Housing at the end of a robot's forearm. It carries the bend joint and the gears of the last two axes. Datum: the point where the wrist axes cross, x forward, y left, z up (mm).

- Forearm side: face at x = −192; M8 at (y, z) = (53, 60), (53, −73), (−128, 56), (−128, −72); Ø6 dowels at (56, 20), (−130, −56).
- Two pinion shafts along x at (−108, 24) and (−111, −24): Ø28 bearings from x = −162 forward, Ø25 needle bearings from −70 to −54.
- Two motors on a 10 mm plate against the rear face: their pinions, Ø32 at (−72.9, 32) and Ø38 at (−75.9, −32), reach x = −163 with their end screws, and drive spur wheels of Ø44 and Ø38 on the pinion shafts. M5 for the plate at (−30, 48), (−30, −52), (−75, −71).
- Bend bearing on the y axis: Ø80, y = −74 to −87, with a Ø72 seal inboard.
- Ring gears: Ø100, between y = −92 and −128. Cover: Ø128 at y = −131.
- The turning head reaches y = −63. From y = −42 to there it swings within 97 mm of the bend axis.
- Cable passage: Ø50 along x.
- One oil bath for all gears.
- Peak: 140 N m at the bend joint, up to 3.3 kN thrust on a pinion.
- Light; 300 a year.

The head turns beside this part, so it becomes a single cheek, from y = −65 to −131, with a flange at the rear. That leaves 2 mm to the head. The spur gear case comes farther in, to y = −42, but it ends at x = −99, 2 mm behind the head's swing.

A356 keeps the wrist light. Sand casting suits the volume, and a core forms the oil sump, which also takes metal out of the thick middle. A gallery joins the sump to the ring gears' chamber, so one filling serves every mesh. The chamber is Ø106, 3 mm clear round the gears.

Machining follows the gears. Both pinion bores, with their front needle seats, are cut from the rear face, so the two ends of each shaft line up. The bend bearing and its seal share one stepped bore from the cover side.

The rear flange is 16 mm thick at the parting, y = −76, and draft thins it to 13 mm at its free edge, where the two M8 holes run through with 13 mm of thread. It carries the M8 threads, the dowels and a groove for an O-ring round the oil room. The cable passage lies outside that ring and stays dry.

The part in build123d (millimetres):

```python
"""Wrist body."""

from functools import cache
from math import acos, cos, radians, sin, sqrt, tan
from typing import NamedTuple
from build123d import *

TOP, SIDE, FRONT = Plane.XY, Plane.XZ, Plane.YZ


class Level(NamedTuple):
    """A face parallel to a plane, which looks along the plane's normal (way 1) or against it (way -1)."""
    plane: Plane
    z: float
    way: int = 1

    def frame(self, u=0, v=0):
        return Plane(self.plane.from_local_coords((u, v, self.z)), self.plane.x_dir, self.plane.z_dir * self.way)

    def raised(self, height):
        return Level(self.plane, self.z + self.way * height, self.way)


class Flat(NamedTuple):
    """A machined face: all within the outline is taken off, from height above the level down to it."""
    level: Level
    outline: list
    height: float


class Bore(NamedTuple):
    """A stepped bore, (diameter, depth) from the mouth inward. Fits have a lead-in; cored is the hole as cast."""
    level: Level
    centre: tuple
    steps: list
    fits: tuple = ()
    cored: tuple = (0, 0)
    height: float = 0


class Holes(NamedTuple):
    """Holes that are "drilled" through, "tapped" blind, "tapped through", "reamed" or "countersunk"; seat is a spot face (diameter, height)."""
    level: Level
    points: list
    d: float
    depth: float
    kind: str = "drilled"
    seat: tuple = None


class Groove(NamedTuple):
    """The groove for an O-ring of that bore: round about the level's origin, or along an outline of the same length."""
    level: Level
    inside: float
    outline: list = None


def polar(radius, angle, centre=(0, 0)):
    return centre[0] + radius * cos(radians(angle)), centre[1] + radius * sin(radians(angle))


def ring(d, count, start=0, centre=(0, 0)):
    return [polar(d / 2, start + 360 * k / count, centre) for k in range(count)]


def rect(u0, u1, v0, v1, r=0):
    return [(u0, v0, r), (u1, v0, r), (u1, v1, r), (u0, v1, r)]


PITCH = {3: 0.5, 4: 0.7, 5: 0.8, 6: 1, 8: 1.25, 10: 1.5, 12: 1.75, 14: 2, 16: 2}  # ISO 261
CORD, GROOVE_WIDTH, GROOVE_DEPTH = 2, 2.7, 1.5  # ISO 3601 face seals
DRAFT = 1.2
STOCK = 3
LEAD_IN = 0.5
PRESS = 0.03
CENTRE = (0, 0)
PLUG = (12, 10)  # flush socket plug for oil and grease


def zero_mark(level, point):
    """One of two marks that face each other across a joint when its axis stands at zero."""
    return Holes(level, [point], 3, 3)


FOREARM = 835


class Gear(NamedTuple):
    module: float
    teeth: int
    width: float
    length: float
    hub: float
    bore: float
    recess: tuple = None


J5_PINION, J5_WHEEL = Gear(1, 30, 13, 27, 24, 14), Gear(1, 42, 12, 21, 19, 12)
SHIM = 0.5  # nominal; a shim behind each hypoid and bevel gear is picked at assembly to set its mesh
NIP = 0.02  # the shim beside a clamped bearing ring is picked this much thicker than the gap that is measured
SHIM_GAP = SHIM - NIP
SHAFT_BEARING = (12, 28, 12)
SHAFT_STACK = 2 * SHAFT_BEARING[2]


def centre_distance(pinion, wheel):
    return pinion.module * (pinion.teeth + wheel.teeth) / 2


PASSAGE = 50  # the hollow through spindle, forearm and flange, for the leads of wrist motors and shock sensor; the offset torch's hose pack runs outside
FOREARM_END = 633
WRIST_FLANGE = rect(-140, 66, -86, 73, 14)
WRIST_BOLTS, WRIST_DOWELS = [(53, 60), (53, -73), (-128, 56), (-128, -72)], [(56, 20), (-130, -56)]
MOTOR_PLATE = 10
WRIST_REAR = FOREARM_END + MOTOR_PLATE - FOREARM
WRIST_INNER = 65
WRIST_PARTING = 76
WRIST_COVER_FACE = 131
WRIST_OUTLINE = [(-186, -85), (5, -85, 70), (66, -25, 50), (66, 66, 64), (-186, 65)]
WRIST_CHEEK = [(-186, -58), (5, -58, 50), (58, -20, 36), (58, 54, 52), (-186, 53)]
GEAR_CASE, GEAR_CASE_FACE, GEAR_CASE_PANEL = rect(-190, -99, -57, 53, 14), 44, rect(-167, -113, -42, 26, 4)
WRIST_SUMP = [(rect(-90, -54, -48, 44, 10), -110), (rect(-90, -73, -56, 48, 7), -64)]  # outline and front end
OIL_GALLERY = [(-82, -80), (-66, -80), (-60, -92), (-50, -92), (-50, -106), (-82, -106)], 8  # leads on from the sump into the ring gears' chamber: outline and half height
HYPOID_OFFSET, WRIST_MOTOR_OFFSET = 24, 32
J5_SHAFT_AT, J6_SHAFT_AT = (-108, HYPOID_OFFSET), (-111, -HYPOID_OFFSET)
SPUR_SPAN = sqrt(centre_distance(J5_PINION, J5_WHEEL) ** 2 - (WRIST_MOTOR_OFFSET - HYPOID_OFFSET) ** 2)
J5_MOTOR_AT, J6_MOTOR_AT = (J5_SHAFT_AT[0] + SPUR_SPAN, WRIST_MOTOR_OFFSET), (J6_SHAFT_AT[0] + SPUR_SPAN, -WRIST_MOTOR_OFFSET)
SPUR_DEPTH, NEEDLE_BEARING, NEEDLE_SEAT = 30, (17, 25, 16), -54  # NK 17/16, as near to the mesh as the ring gears allow
J5_BEARING = (50, 80, 13)
J5_SEAL = (60, 72, 7)
J5_BEARING_SEAT = 74
J5_BEARING_TOP = J5_BEARING_SEAT + J5_BEARING[2]
WRIST_BACK = Flat(Level(FRONT, WRIST_REAR, -1), rect(-146, 70, -92, 80), 8)
SPUR_CHAMBERS = [Bore(WRIST_BACK.level, at, [(d, SPUR_DEPTH)]) for at, d in ((J5_MOTOR_AT, 36), (J6_MOTOR_AT, 42), ((-109.5, 0), 46), ((-106, 39), 26), ((-108, -39), 26))]
SHAFT_BORES = [Bore(WRIST_BACK.level, at, [(d, SPUR_DEPTH), (SHAFT_BEARING[1], SPUR_DEPTH + SHAFT_STACK + SHIM_GAP)], (SHAFT_BEARING[1],)) for at, d in ((J5_SHAFT_AT, 48), (J6_SHAFT_AT, 42))]
SPUR_FLOOR = WRIST_BACK.level.raised(-SPUR_DEPTH)
NEEDLE_MOUTH = Level(FRONT, NEEDLE_SEAT - NEEDLE_BEARING[2] - 2, -1)
NEEDLE_RELIEF = (NEEDLE_BEARING[1] + 0.5, NEEDLE_MOUTH.z - SPUR_FLOOR.z - SHAFT_STACK)
NEEDLE_BORES = Holes(NEEDLE_MOUTH, [J5_SHAFT_AT, J6_SHAFT_AT], NEEDLE_BEARING[1] - PRESS, NEEDLE_SEAT - NEEDLE_MOUTH.z, "reamed", NEEDLE_RELIEF)
SHAFT_WAYS = Holes(Level(FRONT, NEEDLE_SEAT, -1), NEEDLE_BORES.points, NEEDLE_BEARING[0] + 2, 14)
SHAFT_RETAINER_TAPS = Holes(SPUR_FLOOR, [(-119, 0), (-100, 0), (-107, 44), (-109, -44)], 5, 10.5, "tapped")
WRIST_PASSAGE = Bore(WRIST_BACK.level, CENTRE, [(PASSAGE, 16)])
WRIST_TAPS = Holes(WRIST_BACK.level, WRIST_BOLTS, 8, 18, "tapped")
BODY_DOWELS = Holes(WRIST_BACK.level, WRIST_DOWELS, 6, 7, "reamed")
PLATE_TAPS = Holes(WRIST_BACK.level, [(-30, 48), (-30, -52), (-75, -71)], 5, 14, "tapped")
WRIST_GROOVE = Groove(WRIST_BACK.level, 114, [(-136, -61, 36), (-48, -61, 20), (-48, 56, 20), (-136, 56, 32)])
WRIST_COVER_SEAT = Flat(Level(SIDE, WRIST_COVER_FACE), rect(-68, 84, -102, 84, 11), STOCK)
WRIST_BORE = Bore(WRIST_COVER_SEAT.level, CENTRE, [(106, WRIST_COVER_FACE - J5_BEARING_TOP), (J5_BEARING[1], WRIST_COVER_FACE - J5_BEARING_SEAT + SHIM_GAP), (J5_SEAL[1], 64.5), (64, 67)],
                  (106, J5_BEARING[1], J5_SEAL[1]), (86, 41))
J5_BEARING_TAPS = Holes(Level(SIDE, J5_BEARING_TOP), ring(91, 12, 15), 4, 9.5, "tapped")
WRIST_COVER_TAPS = Holes(WRIST_COVER_SEAT.level, ring(117, 8), 4, 9, "tapped")
WRIST_GAUGE_TAP = Holes(Level(SIDE, 136), [(-125, 0)], 12, 15, "tapped", (22, 4))
WRIST_GAUGE_WAY = Holes(WRIST_GAUGE_TAP.level, WRIST_GAUGE_TAP.points, 8, 50)
WRIST_FILLER = Holes(Level(TOP, 65.5), [(0, -106)], PLUG[0], 14, "tapped through")  # opens over the ring gears; J4 turns it up to fill and down to drain
WRIST_MARK = zero_mark(Level(TOP, 66), (0, -80))


def corners(outline):
    """Each corner of an outline as (start, middle, end) of its arc; a sharp corner has no middle."""
    result = []
    for before, here, after in zip(outline[-1:] + outline[:-1], outline, outline[1:] + outline[:1]):
        point, radius = Vector(*here[:2]), here[2] if len(here) > 2 else 0
        back, on = (Vector(*before[:2]) - point).normalized(), (Vector(*after[:2]) - point).normalized()
        if radius:
            half = acos(back.dot(on)) / 2
            result.append((point + back * (radius / tan(half)), point + (back + on).normalized() * (radius / sin(half) - radius), point + on * (radius / tan(half))))
        else:
            result.append((point, None, point))
    return result


def sketch(plane, outline, level=0):
    """The face within an outline."""
    edges, arcs = [], corners(outline)
    for (start, middle, end), following in zip(arcs, arcs[1:] + arcs[:1]):
        if middle is not None:
            edges.append(Edge.make_three_point_arc(start, middle, end))
        edges.append(Edge.make_line(end, following[0]))
    return plane.offset(level) * Face(Wire(edges))


def inset(outline, distance):
    """The outline with every side moved inward."""
    turn = 1 if sum(a[0] * b[1] - b[0] * a[1] for a, b in zip(outline, outline[1:] + outline[:1])) > 0 else -1
    result = []
    for before, here, after in zip(outline[-1:] + outline[:-1], outline, outline[1:] + outline[:1]):
        point, radius = Vector(*here[:2]), here[2] if len(here) > 2 else 0
        a, b = (point - Vector(*before[:2])).normalized(), (Vector(*after[:2]) - point).normalized()
        point += Vector(-a.Y - b.Y, a.X + b.X) * (turn * distance / (1 + a.dot(b)))
        convex = 1 if a.cross(b).Z * turn > 0 else -1
        result.append((point.X, point.Y, max(radius - convex * distance, 1) if radius else 0))
    return result


def pad(plane, outline, start, end, mode=Mode.ADD):
    extrude(sketch(plane, outline, start), end - start, dir=plane.z_dir, mode=mode)


def lofted(plane, sections):
    """The solid through (level, outline) sections."""
    return Solid.make_loft([sketch(plane, outline, level).outer_wire() for level, outline in sections], ruled=True)


def drafted(plane, outline, start, end, parting, edges=(0, 0)):
    """A cast block that has this outline at the parting and tapers away from it; edges are the radii round its two ends."""
    widest = min(max(parting, start), end)
    block = lofted(plane, [(z, inset(outline, abs(z - widest) * tan(radians(DRAFT)))) for z in sorted({start, widest, end})])
    for level, radius in zip((start, end), edges):
        if radius:
            block = block.fillet(radius, [e for e in block.edges() if all(abs(plane.to_local_coords(e @ t).Z - level) < 1e-4 for t in (0, 0.5, 1))])
    return block


def revolved(profile, plane=TOP, centre=CENTRE):
    """The solid of a turned profile about the plane's normal."""
    section = sketch(Plane.XZ, [(d / 2, *rest) for d, *rest in profile])
    return Solid.revolve(section, 360, Axis.Z).transform_shape(Level(plane, 0).frame(*centre).reverse_transform)


def face_off(*flats):
    for level, outline, height in flats:
        pad(level.plane, outline, *sorted((level.z, level.raised(height + 1).z)), Mode.SUBTRACT)


def bore(*bores):
    for item in bores:
        profile, top = [(0, item.height)], item.height
        for d, depth in item.steps:
            profile += [(d + 2 * LEAD_IN, top), (d, top - LEAD_IN)] if d in item.fits else [(d, top)]
            profile.append((d, -depth))
            top = -depth
        add(revolved(profile + [(0, top)], item.level.frame(*item.centre)), mode=Mode.SUBTRACT)


def pilot(holes):
    """Diameter and full depth of the drill that goes before a tap or reamer."""
    if holes.kind == "reamed":
        return round(holes.d - (0.2 if holes.d < 13 else 0.5), 1), holes.depth + 1
    return round(holes.d - PITCH[holes.d] + 0.01, 1), holes.depth + 2.5 * PITCH[holes.d]


def drill(*patterns):
    for holes in patterns:
        profile = [(0, holes.seat[1]), holes.seat, (holes.seat[0], 0)] if holes.seat else [(0, 0)]
        profile += [(2 * holes.d, 0), (holes.d, -holes.d / 2)] if holes.kind == "countersunk" else [(holes.d, 0)]
        profile.append((holes.d, -holes.depth))
        if holes.kind in ("tapped", "reamed"):
            d, depth = pilot(holes)
            profile += [(d, -holes.depth), (d, -depth), (0, -depth - 0.3 * d)]
        else:
            profile.append((0, -holes.depth - 0.3 * holes.d))
        add([revolved(profile, holes.level.frame(*point)) for point in holes.points], mode=Mode.SUBTRACT)


def groove_line(groove, outward=0):
    """The groove's middle line, or a line beside it."""
    plane, z, _ = groove.level
    if groove.outline:
        return sketch(plane, inset(groove.outline, -outward), z).outer_wire()
    return Wire.make_circle((groove.inside + CORD) / 2 + outward, plane.offset(z))


def seal_groove(groove):
    mouth = Face(groove_line(groove, GROOVE_WIDTH / 2), [groove_line(groove, -GROOVE_WIDTH / 2)])
    extrude(mouth, GROOVE_DEPTH, dir=-groove.level.frame().z_dir, mode=Mode.SUBTRACT)


@cache
def wrist_form():
    parting, top = WRIST_PARTING, WRIST_COVER_FACE + STOCK
    (right, bottom, _), _, (left, upper, _), _ = WRIST_FLANGE
    d, depth = WRIST_BORE.cored
    with BuildPart() as form:
        add(lofted(SIDE, [(WRIST_INNER, WRIST_CHEEK), (parting, WRIST_OUTLINE), (top, inset(WRIST_OUTLINE, 1.2))]))
        # Spur gear case with its raised panel, rear flange and the swell over the pinion shafts
        add(drafted(SIDE, GEAR_CASE, GEAR_CASE_FACE, parting, parting, (12, 0)))
        add(lofted(SIDE, [(GEAR_CASE_FACE - 2, inset(GEAR_CASE_PANEL, 2)), (GEAR_CASE_FACE, GEAR_CASE_PANEL)]))
        add(drafted(SIDE, rect(WRIST_REAR - 5, WRIST_REAR + 16, bottom - 2, upper + 2, 5), -left, -right + 1, parting, (2, 2)))
        add(lofted(SIDE, [(top - 1, rect(-190, -74, -83, 63, 12)), (-right - 1, rect(-190, -130, -76, 58, 12))]))
        add(revolved([(0, WRIST_COVER_FACE - depth), (d, WRIST_COVER_FACE - depth, 3), (d + 10, top), (0, top)], SIDE), mode=Mode.SUBTRACT)
    return form.part


def wrist_room():
    with BuildPart() as room:
        for outline, end in WRIST_SUMP:
            pad(FRONT, outline, WRIST_REAR - 10, end)
        pad(FRONT, rect(-128, -80, -40, 40, 18), WRIST_REAR - 10, SPUR_FLOOR.z - STOCK)
        pad(TOP, OIL_GALLERY[0], -OIL_GALLERY[1], OIL_GALLERY[1])
    return room.part


with BuildPart() as body:
    add(wrist_form())
    add(wrist_room(), mode=Mode.SUBTRACT)
    face_off(WRIST_BACK, WRIST_COVER_SEAT)
    bore(WRIST_BORE, WRIST_PASSAGE, *SPUR_CHAMBERS, *SHAFT_BORES)
    drill(NEEDLE_BORES, SHAFT_WAYS, SHAFT_RETAINER_TAPS, WRIST_TAPS, BODY_DOWELS, PLATE_TAPS, J5_BEARING_TAPS, WRIST_COVER_TAPS, WRIST_GAUGE_TAP, WRIST_GAUGE_WAY, WRIST_FILLER, WRIST_MARK)
    seal_groove(WRIST_GROOVE)

result = body.part
```
